One upright stands at each end of a small indoor work table; we need 300 a year. Heights are from the foot's top face, sideways sizes from its centre line.

- Foot: 47 mm wide, with a mortise 16.2 across by 38.2 along it, 35.5 deep.
- Turned cap: seat 43 across at height 632, spigot 15.9 x 20.
- Inner face, 23.5 out, carries the rest.
- Peg: spigot 11.9 x 25 at 372.
- Rail tenon: 10 wide, 32 high, at 472, reaching 28 in.
- End panel, 24 thick: two 12 x 40 dowels at 522 and 554, with 16 of each in the panel; four 4 x 50 wood screws 11 either side at 508 and 568, heads sunk 0.3.

At worst, 25 kg on the table's front edge bends the post along the foot with 43 Nm.

The tenon is the weakest section, so I check it first. At 16 x 38 mm it sees 43,000 / (16 x 38² / 6) = 11 MPa, which oak carries easily. It is 34 long and leaves 1.5 mm under its end for glue.

The body is 47 mm square, flush with the foot. That puts the inner face where the panel needs it and leaves 17.5 mm of wood behind the deepest cut, the 29.5 mm rail mortise. The mortise corners are drilled 3 mm so that a square tenon goes in. Peg, cap and dowel holes are also 1.5 mm deeper than what they take. The screws get 2.8 mm pilots, 0.7 of their diameter.

The post is sawn from planed oak and then routed side by side. The top falls about 3 mm from the cap's seat to the corners, and each long edge has a stopped chamfer 5.5 wide and 196 long.

CAD program (OpenSCAD, mm):

```openscad
// Post. Stands on its shoulder, the inner face toward +x.

$fn = 96;
eps = 0.01;

EASE = 2;  // radius on the edges of the oak
FIT = 0.2;  // room for glue in mortises and housings
POST = 47;
POST_TOP = 684;
POST_TENON = [16, 38, 34];
POST_SLOPE = 3.5;  // the post's top falls this far from the finial to its corners
// stopped chamfers: width, from and to, radius at the stops
CHAMFER = 5.5;
CHAMFER_Z = [250, 446];
CHAMFER_RUNOUT = 32;
FOOT_H = 52;
MORTISE_ROOM = 1.5;  // under a tenon's end
RELIEF_D = 3;  // a fine drill clears the mortises' corners
CASE_Z = 632;
PANEL_T = 24;
PANEL_SCREWS = [for (y = [-11, 11], z = [-12, -72]) [y, z]];
// glued into post and panel
DOWEL_Z = [-26, -58];
DOWEL_IN_PANEL = 16;
DOWEL_D = 12;
DOWEL_L = 40;
RAIL_Z = -108;
RAIL_TENON = [10, 32, PANEL_T + 28];  // passes through the panel and is glued in the post
FINIAL = [[0, 21], [18.5, 15.5], [18.5, 8.5], [18.5, 5.5], [21.5, 0.5], [21.5, 0]];
PEG_SPIGOT = [12, 25];
FINIAL_SPIGOT = [16, 20];
PEG_Z = 424;
BIG_SCREW = [4, 50, 4.5, 2.8];
SCREW_SINK = 0.3;
POST_L = POST_TOP - FOOT_H;
CHAMFER_RUN = CHAMFER_Z[1] - CHAMFER_Z[0]
    + 2 * (CHAMFER_RUNOUT - sqrt(pow(CHAMFER_RUNOUT, 2) - pow(CHAMFER_RUNOUT - CHAMFER, 2)));

// Half a millimetre past the tip of a screw that comes through a piece of that thickness.
function pilot_depth(screw, through) = screw[1] + SCREW_SINK - through + 0.5;

seat = FINIAL[len(FINIAL) - 1][0];
corner = POST / sqrt(2);
mortise_depth = RAIL_TENON[2] - PANEL_T + MORTISE_ROOM;

module blank() {
    linear_extrude(POST_L)
        offset(r = EASE) offset(delta = -EASE)
            square(POST, center = true);
    translate([-POST_TENON[0] / 2, -POST_TENON[1] / 2, -POST_TENON[2]])
        cube([POST_TENON[0], POST_TENON[1], POST_TENON[2] + eps]);
}

module slope() {
    rotate_extrude()
        polygon([
            [seat, POST_L],
            [corner, POST_L - POST_SLOPE],
            [corner, POST_L + 1],
            [seat, POST_L + 1]
        ]);
}

// stopped chamfers
module chamfer() {
    depth = CHAMFER + 1;
    translate([POST / 2 - depth, POST / 2 - CHAMFER + CHAMFER_RUNOUT, (CHAMFER_Z[0] + CHAMFER_Z[1]) / 2 - FOOT_H])
        hull()
            for (side = [-1, 1])
                translate([0, 0, side * (CHAMFER_RUN / 2 - CHAMFER_RUNOUT)])
                    rotate([0, 90, 0])
                        cylinder(h = depth + eps, r1 = CHAMFER_RUNOUT - depth, r2 = CHAMFER_RUNOUT + eps);
}

// Puts children on the inner face: x along the post's y, y up the post, z out of the face.
module inner() {
    translate([POST / 2, 0, 0])
        rotate([90, 0, 90])
            children();
}

module hole(d, depth) {
    translate([0, 0, -depth])
        cylinder(h = depth + eps, d = d);
}

module mortise() {
    size = [RAIL_TENON[0] + FIT, RAIL_TENON[1] + FIT];
    relief = [for (s = size) s / 2 - RELIEF_D / 3];
    translate([0, 0, -mortise_depth])
        linear_extrude(mortise_depth + eps) {
            square(size, center = true);
            for (x = [-1, 1], y = [-1, 1])
                translate([x * relief[0], y * relief[1]])
                    circle(d = RELIEF_D);
        }
}

module post() {
    difference() {
        blank();
        slope();
        for (turn = [0:90:270])
            rotate([0, 0, turn])
                chamfer();

        translate([0, 0, POST_L])
            hole(FINIAL_SPIGOT[0], FINIAL_SPIGOT[1] + MORTISE_ROOM);
        inner() {
            translate([0, PEG_Z - FOOT_H])
                hole(PEG_SPIGOT[0], PEG_SPIGOT[1] + MORTISE_ROOM);
            for (p = PANEL_SCREWS)
                translate([p[0], CASE_Z + p[1] - FOOT_H])
                    hole(BIG_SCREW[3], pilot_depth(BIG_SCREW, PANEL_T));
            for (z = DOWEL_Z)
                translate([0, CASE_Z + z - FOOT_H])
                    hole(DOWEL_D, DOWEL_L - DOWEL_IN_PANEL + MORTISE_ROOM);
            translate([0, CASE_Z + RAIL_Z - FOOT_H])
                mortise();
        }
    }
}

post();
```
